This fin steadies a 391 g radio-controlled glider in yaw and carries its rudder. Measure y aft from the nose and z up from the floor.

- It sits on the tail deck along a line from y 588, z 49 to y 626, z 34 and on to y 717, z 28.
- A GPS antenna lies under it at y 670, so no metal there, and the fin must come off for repair.
- The deck can take anchorage at y 612 to 640 and at y 702 to 716. In the front place its underside falls from z 23 to z 19, and the hollow boom below is free down to z 18; in the rear place there is foam down to z 17.
- Two clips with flat flanges of 7 x 11 mm are glued under it at y 648 and 694.
- The rudder hinges on the left face, from y 717, z 46 to y 711, z 143.5, by a film 12 mm wide.
- A 2.4 mm rod guide leaves the right side of the root, ending at y 655.

Side load is 2.5 N, 50 mm above the deck. It needs at least 85 cm² ahead of the hinge. 30,000 a year.

Light, clear to radio and cheap in this number: steam-moulded bead foam, parted in the fin's middle plane.

The leading edge sweeps from y 593 at the root to y 677 at the tip, which gives about 100 cm² ahead of the hinge. The section thins to 4 mm at the tip, still thick enough for beads to fill.

Clips alone would let a side load rock the fin. Two keels, 8 mm thick, take it into the deck: one 25.5 mm long and 15 mm deep, the other 11.5 mm long and 10.5 mm deep. The last 1 to 3 mm of the front one pass through the deck into the hollow boom and carry nothing. Bending at their roots is 2.5 N x 50 mm / (37 x 8² / 6 mm³) = 0.32 MPa. Both are drafted by 1 degree, so they slide in and seat together.

The sole is flat at the clips for glue. Across its thickness the hinge edge leans forward 8 degrees to give the rudder room, and a 0.3 mm rebate takes the film. Along this edge the mould parts at the left face: parted in the middle plane, its left half would catch the lean by 0.4 mm. The notch for the rod guide opens to the right, so the mould half forms it without a slide.

CAD program (FreeCAD, mm):

```python
"""Fin."""

import FreeCAD as App
import Part
from FreeCAD import Vector
import math

FUSELAGE = [
    (-6, 16.5, 16, 49, 33, 2, 2), (4, 18.5, 13.5, 56, 35, 2, 2), (19, 20.5, 11, 65.5, 38, 2, 2.1), (40, 23.5, 8.5, 73.5, 41, 2, 2.2),
    (70, 26, 6.5, 80.5, 45, 2, 2.3), (125, 28.5, 4, 92, 51, 2, 2.2), (175, 29, 2, 100, 52, 2.1, 2.1), (228, 28, 0.5, 104, 52, 2.1, 2),
    (260, 26.5, 0, 102, 52, 2.1, 2), (315, 23.5, 2, 85, 51, 2.1, 2.1), (365, 20, 4.5, 65, 44, 2.1, 2.2), (430, 16, 6.5, 48, 31, 2.1, 2.2),
    (505, 13.5, 8.5, 43.5, 24, 2.2, 2.2), (555, 13, 8.5, 41, 23.5, 2.2, 2.2), (595, 13, 4, 40, 23, 2.3, 2.2), (630, 13, 0, 38.5, 20, 2.5, 2.2),
    (660, 13, 0, 37.5, 14.5, 2.8, 2.2), (690, 12, 4.5, 35.5, 13.5, 2.8, 2.2), (712, 8, 8.5, 30, 13.5, 2.6, 2), (722, 5, 10.5, 24, 14, 2.4, 2)]
CREASE = 2  # degrees that the sides lean in from the widest line, where the moulds part
FIN = [(24, 590, 750, 0, 22), (32, 586, 749, 0, 19.5), (40, 589, 748.5, 0, 14.5), (48, 594, 748, 0, 11), (75, 611, 746, 0, 8.4), (105, 633, 743, 0, 7),
       (130, 654, 741, 0, 6), (139, 664, 740, 0, 5.2), (143.5, 677, 740, 0, 4)]
EDGE = 3.1  # thickness of the trailing edges: thinner ones do not fill with beads
CHORD = [(1 - math.cos(math.pi * k / 10)) / 2 for k in range(11)]
ROUND_FOIL = [(u, 1) for u in CHORD[:0:-1]] + [(u, -1) for u in CHORD]
FIN_SEAM = [(588, 49), (626, 34), (717, 28)]
FIN_HEEL = 716
FIN_KEELS, KEEL_T = [(626, 25.5, 15), (709, 11.5, 10.5)], 8  # y, length and depth of the keels that take the fin's side load into the deck
FOAM_DRAFT = 1.5
DRAFT = 1
RUDDER_HINGE, RUDDER_HORN_Z, RUDDER_TAPE = [(717, 46), (711, 143.5)], 52, (14, 80)  # (y, z) of its ends; the tape's ends from the horn
RUDDER_HORN_TURN = 15
HINGE_GAP = 1.6
END_GAP = 1
TAPE_W = 12
TAPE_SINK = 0.3
HORN_BACK = 11
HORN_LEAD = 9
HORN_HOLES = (7, 10, 13)
HORN_GRIP = 3.1
GUIDE_D = 2.4
ROD_CORNER = Vector(-5, 570, 28)  # the rudder rod's first curve
ROD_AIM, ROD_LEAD = Vector(-11, 659, 32), 63  # where its clevis points, and how far its second curve lies from the horn


def tan(degrees):
    return math.tan(math.radians(degrees))


def running(steps):
    """The running total of the steps, from 0."""
    total = [0.0]
    for step in steps:
        total.append(total[-1] + step)
    return total


def count_to(values, at):
    """How many of the rising values do not exceed at."""
    return sum(1 for v in values if v <= at)


def between(rows, at):
    """The row at that place, on curves through the given rows that never overshoot them."""
    rates = [[(v - u) / (b[0] - a[0]) for u, v in zip(a, b)] for a, b in zip(rows, rows[1:])]
    slopes = [rates[0], *([2 * p * q / (p + q) if p * q > 0 else 0 for p, q in zip(a, b)] for a, b in zip(rates, rates[1:])), rates[-1]]
    k = min(max(count_to([r[0] for r in rows], at) - 1, 0), len(rows) - 2)
    h = rows[k + 1][0] - rows[k][0]
    t = (at - rows[k][0]) / h
    return [(1 + 2 * t) * (1 - t) ** 2 * a + t * (1 - t) ** 2 * h * p + t * t * (3 - 2 * t) * b + t * t * (t - 1) * h * q
            for a, b, p, q in zip(rows[k], rows[k + 1], slopes[k], slopes[k + 1])]


def stations(rows, count):
    """Rows at steps that close up where the outline turns fast."""
    start, end = rows[0][0], rows[-1][0]
    fine = [between(rows, start + (end - start) * k / 300) for k in range(301)]
    run = running(math.hypot(b[0] - a[0], 1.5 * max(abs(v - u) for u, v in zip(a[1:4], b[1:4]))) for a, b in zip(fine, fine[1:]))
    found = []
    for k in range(count):
        s = run[-1] * k / (count - 1)
        i = min(count_to(run, s) - 1, 299)
        found.append(between(rows, fine[i][0] + (end - start) / 300 * (s - run[i]) / (run[i + 1] - run[i])))
    return found


def clamped_spline(points, first, last):
    """A cubic spline through points at the parameters 0, 1, 2..., with the given derivatives at its ends."""
    n = len(points) - 1
    slopes = [first] + [Vector(0, 0, 0) for _ in range(n - 1)] + [last]
    for _ in range(40):
        for i in range(1, n):
            slopes[i] = ((points[i + 1] - points[i - 1]) * 3 - slopes[i - 1] - slopes[i + 1]) * 0.25
    poles = [points[0], points[0] + first * (1 / 3)]
    poles += [points[i] * 2 - points[i + 1] + (slopes[i] * 2 + slopes[i + 1]) * (1 / 3) for i in range(1, n)]
    poles += [points[n] - last * (1 / 3), points[n]]
    curve = Part.BSplineCurve()
    curve.buildFromPolesMultsKnots(poles, [4] + [1] * (n - 1) + [4], [float(k) for k in range(n + 1)], False, 3)
    return curve.toShape()


def arch(y, half, base, high, power):
    """Half a body section at y: from its widest line at z = base, up or down by high."""
    lean = min(tan(CREASE) * abs(high), 0.3 * half)
    turns = [k * math.pi / 400 for k in range(401)]
    rise = [abs(math.sin(t)) ** (2 / power) if 0 < k < 400 else 0 for k, t in enumerate(turns)]
    fine = [Vector((half - lean * r) * math.copysign(abs(math.cos(t)) ** (2 / power), math.cos(t)), y, base + high * r) for t, r in zip(turns, rise)]
    run = running(math.hypot((b.x - a.x) / half, (b.z - a.z) / high) for a, b in zip(fine, fine[1:]))
    points = [fine[0]]
    for k in range(1, 12):
        s = run[-1] * k / 12
        i = count_to(run, s) - 1
        points.append(fine[i] + (fine[i + 1] - fine[i]) * ((s - run[i]) / (run[i + 1] - run[i])))
    points.append(fine[-1])
    return clamped_spline(points, *(Vector(-lean, 0, way * high) * (run[-1] / 12) for way in (1, -1)))


def body(rows, count):
    """A closed body along y."""
    sections = []
    for y, half, keel, crown, mid, above, below in stations(rows, count):
        sections.append(Part.Wire([arch(y, half, mid, crown - mid, above), arch(y, half, mid, keel - mid, below)]))
    return Part.makeLoft(sections, True, False, False, 8)


def on_foil(row, u, way):
    """A point of the fin's left (way 1) or right (-1) face, at the fraction u of the chord."""
    height, front, rear, _, thick = row
    half = 5 * (thick - 0.3 * EDGE) * (0.2969 * u ** 0.5 - 0.126 * u - 0.3516 * u ** 2 + 0.2843 * u ** 3 - 0.1036 * u ** 4) + u * EDGE / 2
    return Vector(way * half, front + u * (rear - front), height)


def foil(row):
    return [on_foil(row, u, way) for u, way in ROUND_FOIL]


def fin_skin():
    usual = foil((0, 0, 100, 0, 12))
    pace = running((b - a).Length ** 0.5 for a, b in zip(usual, usual[1:]))
    sections = []
    for row in stations(FIN, 24):
        curve = Part.BSplineCurve()
        curve.interpolate(Points=foil(row), Parameters=pace)
        sections.append(Part.Wire([curve.toShape()]))
    skin = Part.makeLoft(sections, False, False, False, 8).Faces[0]
    left = max(skin.Edges, key=lambda e: e.CenterOfMass.x)
    right = min(skin.Edges, key=lambda e: e.CenterOfMass.x)
    trailing = Part.makeRuledSurface(left, right)
    root, tip = ([pick(f.Edges, key=lambda e: e.CenterOfMass.z) for f in (skin, trailing)] for pick in (min, max))
    shell = Part.makeShell([skin, *trailing.Faces, Part.Face(Part.Wire(root)), Part.Face(Part.Wire(tip))])
    shell.sewShape()
    return Part.makeSolid(shell)


def placed(origin, x_dir, z_dir):
    return App.Placement(origin, App.Rotation(x_dir, z_dir.cross(x_dir), z_dir, "ZXY"))


def pocket(floor, width, length, depth, radius, draft):
    """A drafted block that widens along its floor's z."""
    wider = depth * tan(draft)
    w, l = width / 2, length / 2
    room = Part.makeWedge(-w, 0, -l, -l - wider, -w - wider, w, depth, l, l + wider, w + wider)
    room = room.makeFillet(radius, [e for e in room.Edges if e.BoundBox.YLength > depth / 2])
    upright = App.Placement(Vector(0, 0, 0), App.Rotation(Vector(1, 0, 0), 90))
    return room.transformed((floor * upright).toMatrix())


def groove(start, end, width, depth, way):
    """A groove with a round bottom about a straight line, open toward way."""
    side = way.cross(end - start).normalize()
    rim, mouth = side * (width / 2), side * (width / 2 + depth * tan(FOAM_DRAFT))
    sections = []
    for at in (start, end):
        walls = Part.makePolygon([at + rim, at + mouth + way * depth, at - mouth + way * depth, at - rim])
        sections.append(Part.Wire([Part.Arc(at - rim, at - way * (width / 2), at + rim).toShape(), *walls.Edges]))
    return Part.makeLoft(sections, True, True)


def level(line, y):
    """The height of a line of straights at y."""
    (y0, z0), (y1, z1) = next(pair for pair in zip(line, line[1:]) if y <= pair[1][0])
    return z0 + (z1 - z0) * (y - y0) / (y1 - y0)


def rudder_frame():
    """x along the hinge, y aft along the taped face, z toward the V-groove; the origin is at the horn."""
    def left_face(z, back=0):
        y = level([(z, y) for y, z in RUDDER_HINGE], z) + back
        row = between(FIN, z)
        return on_foil(row, (y - row[1]) / (row[2] - row[1]), 1)
    top = RUDDER_HORN_Z + RUDDER_TAPE[1]
    start, end = left_face(RUDDER_HORN_Z), left_face(top)
    aft = left_face(top, TAPE_W / 2) - left_face(top, -TAPE_W / 2)
    normal = (end - start).cross(aft).normalize()
    return placed(start + normal * TAPE_SINK, end - start, normal)


def fin_seat(y):
    (y0, z0), (y1, z1) = FIN_SEAM[1:]
    return placed(Vector(0, y, level(FIN_SEAM, y)), Vector(1, 0, 0), Vector(0, z0 - z1, y1 - y0))


RUDDER_FRAME = rudder_frame()
RUDDER_SPAN = (RUDDER_HINGE[0][1] - RUDDER_HORN_Z, 120)


def above_fin_seam():
    points = [Vector(-60, y, z) for y, z in FIN_SEAM]
    points += [Vector(-60, FIN_SEAM[-1][0], 200), Vector(-60, FIN_SEAM[0][0], 200), points[0]]
    return Part.Face(Part.makePolygon(points)).extrude(Vector(120, 0, 0))


def hinge_bay(frame, span, tape, depth):
    """What a control surface takes out of its wing, with the rebate for the hinge film."""
    outline = [(-HINGE_GAP / 2, -depth), (60, -depth), (60, depth), (-HINGE_GAP / 2 - depth * tan(8), depth), (-HINGE_GAP / 2, 0)]
    points = [Vector(span[0] - END_GAP, y, z) for y, z in outline]
    room = Part.Face(Part.makePolygon(points + points[:1])).extrude(Vector(span[1] - span[0] + 2 * END_GAP, 0, 0))
    return room.fuse(tape_rebate(tape)).transformed(frame.toMatrix())


def tape_rebate(tape):
    return Part.makeBox(tape[1] - tape[0] + 1, TAPE_W + 0.6, 4, Vector(tape[0] - 0.5, -TAPE_W / 2 - 0.3, -4))


def tail_skin():
    """Boom and fin as one shape, less the room of the rudder."""
    heel = Part.makeBox(80, 760 - FIN_HEEL, RUDDER_HORN_Z, Vector(-40, FIN_HEEL, 0))
    tail = body(FUSELAGE, 46).fuse(fin_skin().cut(heel))
    return tail.cut(hinge_bay(RUDDER_FRAME, RUDDER_SPAN, RUDDER_TAPE, 12))


def rudder_exit(way):
    """The rudder rod's guide comes out in a notch at the fin's root."""
    turn = math.radians(RUDDER_HORN_TURN)
    horn = RUDDER_FRAME * App.Placement(Vector(HORN_LEAD * math.sin(turn), HORN_BACK, HORN_GRIP),
                                        App.Rotation(Vector(0, 0, 1), -RUDDER_HORN_TURN))
    horn_pin = horn.multVec(Vector(0, -HORN_LEAD, HORN_HOLES[2]))
    pin, rod = horn.Rotation.multVec(Vector(1, 0, 0)), horn_pin - ROD_AIM
    second = horn_pin - (rod - pin * rod.dot(pin)).normalize() * ROD_LEAD
    run = second - ROD_CORNER

    def on_rod(y):
        return ROD_CORNER + run * ((y - ROD_CORNER.y) / run.y)

    end, out = second + run * (8 / run.Length), Vector(-2.6, 0, 0)
    guide = groove(on_rod(617), end, GUIDE_D + 0.4, 8, way)
    return guide.fuse(groove(on_rod(617.5) + out, end + out, GUIDE_D + 1.4, 8, way))


def fin_keels():
    keels = []
    for y, length, depth in FIN_KEELS:
        floor = fin_seat(y) * App.Placement(Vector(0, 0, -depth), App.Rotation())
        height = level(FIN_SEAM, y - length / 2) - level(FIN_SEAM, y) + depth + 1.5
        keels.append(pocket(floor, KEEL_T, length, height, 1, DRAFT))
    return keels


fin = tail_skin().common(above_fin_seam())
fin = fin.cut(rudder_exit(Vector(-1, 0, 0)))
fin = fin.fuse(fin_keels()).removeSplitter()

result = fin
Part.show(result)
```
